Three power modules losing 200 W each need cooling by fan air that rises behind them, entering at up to 40 °C, with a sink temperature rise of at most 40 K. From the centre of the mounting face, each module has a base 62 mm wide and 122 mm high, centred at x −84, 0 and 84, with M5 screws 50 × 110 mm apart that reach 8.8 mm in; the same face is pulled against a sheet-metal plate by eight M5 screws at x ±42 and ±121, z ±76, reaching up to 8.5 mm in, one of which also clamps a thermistor lug. The room behind the face is 83 mm deep and runs from x −133 to 129 and z −119 to 90, the modules weigh 0.3 kg each, a 5 g transport knock must shift nothing, and 1,200 sinks are needed a year.

Removing 600 W at a 40 K rise takes a large surface in the air stream. Twenty-four upright fins, 66 mm deep and 176 mm long, give 24 × 2 × 0.066 × 0.176 = 0.56 m². If the air warms by 10 K on its way, the sink is on average 35 K above it, and the fins, cooler towards their tips, are about 87% effective. The air must then carry off 600 / (0.56 × 0.87 × 35) = 35 W/m²K, and 600 / (1.1 × 1005 × 10) = 0.054 m³/s must pass through the fins. Both are to be tested.

The section is constant along the air's path, so it is extruded in 6063 and sawn to length. Fins taper from 4 mm at the root to 2.8 mm at the tip, at 10.9 mm pitch; the gaps, 6.9 mm widening to 8.1 mm, leave the die's tongues thickest at their base.

The 14 mm base spreads heat from the modules and holds the threads. Holes are drilled 11.5 mm deep and tapped for 10, so 2.5 mm of metal stays between their full diameter and the fins, and 1.2 mm under the drill's point. The module face is milled for contact. At 256 × 176 mm it leaves a border round the modules for the eight plate screws. With 4.3 kg of sink and 0.9 kg of modules, the knock puts 5.2 × 9.81 × 5 / 8 = 32 N on each.

The part in CadQuery (millimetres):

```python
"""Heat sink. The origin is the centre of the mounting face; the brief's z is Y here, and the fins point to -Z.

SINK_X and SINK_Z are the sink's place in the cabinet, and cancel out in the holes.
"""

import cadquery as cq

SINK_X, SINK_Z, SINK_W, SINK_L, SINK_H, SINK_BASE = -92, 218, 256, 176, 80, 14
FINS, FIN_PITCH, FIN_ROOT, FIN_TIP = 24, 10.9, 4, 2.8
SINK_SCREWS, TAP_DEPTH, DRILL_DEPTH = [(x, z) for x in (-121, 121, 42, -42) for z in (-76, 76)], 10, 11.5
MODULE_GRID = (50, 110)
LEG_XS = [SINK_X + 84 * k for k in (-1, 0, 1)]
MODULE_SCREWS = [(x + i * MODULE_GRID[0] / 2, SINK_Z + k * MODULE_GRID[1] / 2)
                 for x in LEG_XS for i in (-1, 1) for k in (-1, 1)]


def sink_section(skim=0):
    """Corners of the extruded comb, with skim left on the module face."""
    points = [(SINK_W / 2, -SINK_BASE), (SINK_W / 2, skim), (-SINK_W / 2, skim), (-SINK_W / 2, -SINK_BASE)]
    for k in range(FINS):
        x = (k - (FINS - 1) / 2) * FIN_PITCH
        points += [(x - FIN_ROOT / 2, -SINK_BASE), (x - FIN_TIP / 2, -SINK_H),
                   (x + FIN_TIP / 2, -SINK_H), (x + FIN_ROOT / 2, -SINK_BASE)]
    return points


SINK_TAPS = SINK_SCREWS + [(x - SINK_X, z - SINK_Z) for x, z in MODULE_SCREWS]

sink = (
    cq.Workplane("XZ")
    .polyline(sink_section())
    .close()
    .extrude(SINK_L / 2, both=True)
    .copyWorkplane(cq.Workplane("XY"))
    .pushPoints(SINK_TAPS)
    .cboreHole(4.2, 5, TAP_DEPTH, depth=DRILL_DEPTH)  # M5
)

result = sink
```
